We need the wider of two cupboard doors on a tissue processor. Datum: x rearward and y left from machine centre, z up from the floor.

It turns 117 degrees on a vertical axis at x -286, y 342, in two 13 mm steel tubes, 20 mm long, to be welded inside it: one from z 69, one ending at z 853.5. Its front is flush with its neighbours at x -297; the cabinet face is at x -275, open behind the lock. The other door ends at y -106. The fixed panel above has a curved lower edge: z 852 at y 347, 826 at y 110, 758 at y -100.

A 20 N magnet ends at x -295.5, y -80, z 742. The other door's lock swings a tongue downwards to rest level at z 620: 16 mm high, 2 mm thick, x -279 to -277, reaching y -95. It must hold this door shut. Opening force 50 N at most; no projecting handle. Solvent splashes. 400 a year.

The magnet needs steel to pull on, and a folded steel skin provides it without a separate plate. I use 1.5 mm DC01, laser-cut, folded and powder-coated. Flanges 17 mm deep on both sides and the bottom stiffen the skin and end 5 mm short of the cabinet face. The bottom flange stops at y 333 to clear the lower hinge tube.

The top edge follows the fixed panel's curve 3 mm below it, and the seam to the other door is also 3 mm. Instead of a handle, a 110 mm circle bites about 23 mm into the top edge near the free side. Pulled there, roughly 350 mm from the hinge, the magnet at 422 mm asks for about 24 N.

The free-side flange grows into a hook at the lock's height. Its slot is 4 mm wide for the 2 mm tongue and widens to 7 mm at the top, so the tongue finds its way in as it swings down.

The part in build123d (millimetres):

```python
"""Left door."""

from build123d import *

CUT = Mode.SUBTRACT
AFT = (1, 0, 0)
LEFT = (0, 1, 0)
UP = (0, 0, 1)
THIN = 1.5
FRONT = -275
SIDE = 350
LINER = 333
BASE = 66
DOOR_X = -297
DOOR_DEEP = 17
DOOR_FOOT = BASE + 3
SEAM_Y = -104.5
LEFT_WAVE = [(SIDE, 852), (SIDE - 3, 852), (SEAM_Y + 4.5, 758, 110, 826), (SEAM_Y, 758)]
PULL_D = 110
LEFT_PULL = (-20, 818)
LOCK = (-155, 620)


def outline(points):
    """A closed sketch. (u, v, r) rounds that corner; (u, v, um, vm) is reached by an arc through (um, vm)."""
    with BuildSketch() as sketch:
        with BuildLine():
            for p, q in zip(points[-1:] + points, points):
                ThreePointArc(p[:2], q[2:], q[:2]) if len(q) == 4 else Line(p[:2], q[:2])
        make_face()
        for u, v, r in (p for p in points if len(p) == 3):
            fillet(sketch.vertices().sort_by_distance((u, v, 0))[0], r)
    return sketch.sketch


def prism(axis, a, b, sketch, mode=Mode.ADD, on=Location(), taper=0):
    """Extrudes a sketch or outline from a to b. Its (u, v) are (y, z) along X, (x, z) along Y and (x, y) along Z."""
    plane, way = {"X": (Plane.YZ, AFT), "Y": (Plane.XZ, LEFT), "Z": (Plane.XY, UP)}[axis]
    start, end = on * Pos(Vector(way) * a), on * Pos(Vector(way) * b)
    sketch = outline(sketch) if isinstance(sketch, list) else sketch
    extrude(start * plane.location * sketch, abs(b - a), dir=(end.position - start.position).normalized(), taper=taper, mode=mode)


def rounds(axis, a, b, d, centres=((0, 0),), mode=Mode.ADD, on=Location()):
    with BuildSketch() as sketch:
        with Locations(*centres):
            Circle(d / 2)
    prism(axis, a, b, sketch.sketch, mode, on)


def holes(axis, a, b, d, centres=((0, 0),), on=Location()):
    rounds(axis, a, b, d, centres, CUT, on)


def inset(points, t):
    """The open line that runs t to the left of the given one."""
    ways = [(Vector(q[:2]) - Vector(p[:2])).normalized() for p, q in zip(points, points[1:])]
    moved = []
    for p, a, b in zip(points, ways[:1] + ways, ways + ways[-1:]):
        step = (a + b) * (t / (1 + a.dot(b)))
        moved.append((p[0] - step.Y, p[1] + step.X, *[r - t if a.cross(b).Z > 0 else r + t for r in p[2:]]))
    return moved


def fold(axis, a, b, t, points):
    """Sheet folded along the points, its metal on their left, with inside radius t."""
    bends = [(*q, 2 * t if (Vector(q) - Vector(p)).cross(Vector(r) - Vector(q)).Z > 0 else t) for p, q, r in zip(points, points[1:], points[2:])]
    face = [points[0], *bends, points[-1]]
    prism(axis, a, b, face + inset(face, t)[::-1])


def door_skin(y0, y1, z0, z1, wave, upper, deep=DOOR_DEEP):
    """A skin with side flanges and one end flange; its other end follows the wave."""
    x0, x1, far = DOOR_X, DOOR_X + deep, z0 - 9 if upper else z1 + 9
    fold("Z", z0, z1, THIN, [(x1, y1), (x0, y1), (x0, y0), (x1, y0)])
    fold("Y", max(y0 + 3, -LINER), min(y1 - 3, LINER), THIN, [(x1, z1 + 3), (x0, z1 + 3), (x0, z0)] if upper else [(x0, z1), (x0, z0 - 3), (x1, z0 - 3)])
    prism("X", x0, x1, wave + [(wave[-1][0], far), (wave[0][0], far)], CUT, Pos(0, 0, 0 if upper else -3))


with BuildPart() as part:
    door_skin(SEAM_Y + 1.5, SIDE, DOOR_FOOT + 3, 860, LEFT_WAVE, False)
    holes("X", DOOR_X, FRONT, PULL_D, [LEFT_PULL])
    flange, x, z = ("Y", SEAM_Y + 1.5, SEAM_Y + 1.5 + THIN), DOOR_X + DOOR_DEEP, LOCK[1]  # a hook for the lock's tongue
    prism(*flange, [(x, z - 30), (x + 15, z - 30, 4), (x + 15, z + 12, 3), (x + 7, z + 12), (x + 4, z + 6), (x + 4, z - 11), (x, z - 11)])

result = part.part
```
